We need the upper shell of the carrying grip on a pool robot, the part that the palm closes over. Datum: middle of the grip on the joint plane, x along the grip, z up, in mm.

The lower shell is 46 wide, 25 deep, with 2.5 walls and a groove for a lip along both long edges. It has 4 mm holes from below at x ±46 and ±167. At ±46 its seats lie 1.75 below the joint. At ±167 a 3.5 thick tongue from each handle arm lies centred on the joint, between the shells; its two ribs, at y ±9, rise 22.6 above the joint. The arms are 367 apart. Foam floats fill the grip from x ±74 to ±156 and rise 24.7 above the joint.

A hand must fit round the middle 95 mm. The robot is lifted here with up to 200 N. The grip floats in sun and chlorine and must not trap air. 30,000 a year.

Lifting with 200 N between tongues 334 mm apart bends the grip with 200 x 334 / 4 = 16.7 N m. This shell alone would see some 80 MPa at its middle, too much for ASA, so it must work with the deeper lower shell. A 1.25 mm lip drops 2 mm into the groove along both edges, and bosses at x ±46 pull the halves together at the hand's edges. The bosses at ±167 clamp the tongues.

The shell is 366 mm long, 27 mm high over the floats and 2.5 mm thick. In the middle a scoop lowers it to 13 mm, so the hand closes round 38 mm instead of 52. The scoop's flat is 98 mm long, with 45 degree ends. It cuts off the shell's 19 mm rounding and would leave two bare edges of about 105 degrees under the palm, so its rim is rounded by 2 mm.

Two slots of 8 x 4 mm at x ±70, in the scoop's sloping ends, let the air out at the top. They are cut from 15 above the joint up through the wall, and end where the floats begin. Further out they would open onto the floats, which press against the roof 24.5 above the joint, and the room between the floats would trap some 70 cm3 of air. ASA stands the sun, and the open shape draws straight from an injection mould.

The part in CadQuery (millimetres):

```python
"""Grip top. The joint plane lies at z = 221 (GRIP_Z) here, not at 0; x and y start from the middle of the grip."""

import math
import cadquery as cq

WALL = 2.5  # usual wall
DRAFT = 1  # degrees
SEAT_DRAFT = 0.6  # in holes and on spigots
SIDES = (1, -1)
MEDIUM_PILOT, MEDIUM_BOSS = 2.8, 8
GRIP_X, GRIP_Z = 182.8, 221
GRIP_HALF, GRIP_UP = 23, 27  # from its axis
GRIP_VENT = 70  # in the scoop's sloping ends, clear of the floats
SCOOP, SCOOP_R = [(58, 234), (80, 256)], 22  # for the hand
GRIP_SCREWS, TONGUE = (46, 167), 3.5


def lean(length, draft=DRAFT):
    return abs(length) * math.tan(math.radians(draft))


def prism(plane, corners, half):
    """An outline extruded to both sides of the plane."""
    return cq.Workplane(plane).workplane(offset=-half).polyline(corners).close().extrude(2 * half)


def peg(x, d, start, end, draft):
    """A round boss or hole along z, d across at its start."""
    length = end - start
    return cq.Solid.makeCone(d / 2, d / 2 - lean(length, draft), length, cq.Vector(x, 0, start))


def pilot(x, mouth, end):
    """A cored hole for a thread-forming screw; it has its nominal size half way down."""
    return peg(x, MEDIUM_PILOT + lean(end - mouth, SEAT_DRAFT), mouth, end, SEAT_DRAFT)


def scoop(inset):
    """The hollow for the hand, grown by the inset."""
    (foot, low), (rim, high) = SCOOP
    foot, low = foot + inset * math.tan(math.radians(22.5)), low - inset
    rim += inset * math.sqrt(2)
    corners = [(-rim, high), (-foot, low), (foot, low), (rim, high)]
    return prism("XZ", corners, 40).edges("|Y and <Z").fillet(SCOOP_R + inset)


def grip_body(inset=0):
    """The upper half of the float grip, with the scoop for the hand."""
    high, foot = GRIP_Z + GRIP_UP - inset, GRIP_Z - bool(inset)
    half = GRIP_HALF - inset
    corners = [(-half, foot), (half, foot), (half - 0.5, high), (0.5 - half, high)]
    body = prism("YZ", corners, GRIP_X + inset).edges("|X and >Z").fillet(19 - inset)
    return body.cut(scoop(inset))


seats = [(s * x, GRIP_Z + side * TONGUE / 2) for s in SIDES for x, side in zip(GRIP_SCREWS, (-1, 1))]

# the scoop's edges under the palm; it runs on round the whole rim
grip = grip_body().edges("|X").edges(">>Z[-2]").fillet(2)
grip = grip.cut(grip_body(WALL))

grip_lip = (
    cq.Workplane("XY", origin=(0, 0, GRIP_Z - 2))
    .pushPoints([(0, s * (GRIP_HALF - 0.75 * WALL)) for s in SIDES])
    .box(2 * GRIP_X, WALL / 2, 2.5, centered=(True, True, False))
)
grip = grip.union(grip_lip)

for x, z in seats:
    top = GRIP_Z + (11.5 if abs(x) < GRIP_VENT else GRIP_UP - 1.5)
    grip = grip.union(cq.Workplane(obj=peg(x, MEDIUM_BOSS - 0.6, z, top, -DRAFT)))
for x, z in seats:
    end = GRIP_Z + (10.5 if abs(x) < GRIP_VENT else GRIP_UP - WALL)
    grip = grip.cut(cq.Workplane(obj=pilot(x, z, end)))

# sloping ends
grip_ends = [
    (-GRIP_X, GRIP_Z - 3),
    (GRIP_X, GRIP_Z - 3),
    (GRIP_X - 0.4, GRIP_Z + 30),
    (0.4 - GRIP_X, GRIP_Z + 30),
]
grip = grip.intersect(prism("XZ", grip_ends, 40))

# air vents
vents = (
    cq.Workplane("XY", origin=(0, 0, GRIP_Z + 15))
    .pushPoints([(s * GRIP_VENT, 0) for s in SIDES])
    .box(8, 4, GRIP_UP - 14, centered=(True, True, False))
    .edges("|Z")
    .fillet(1.9)
)
grip = grip.cut(vents)

result = grip
```
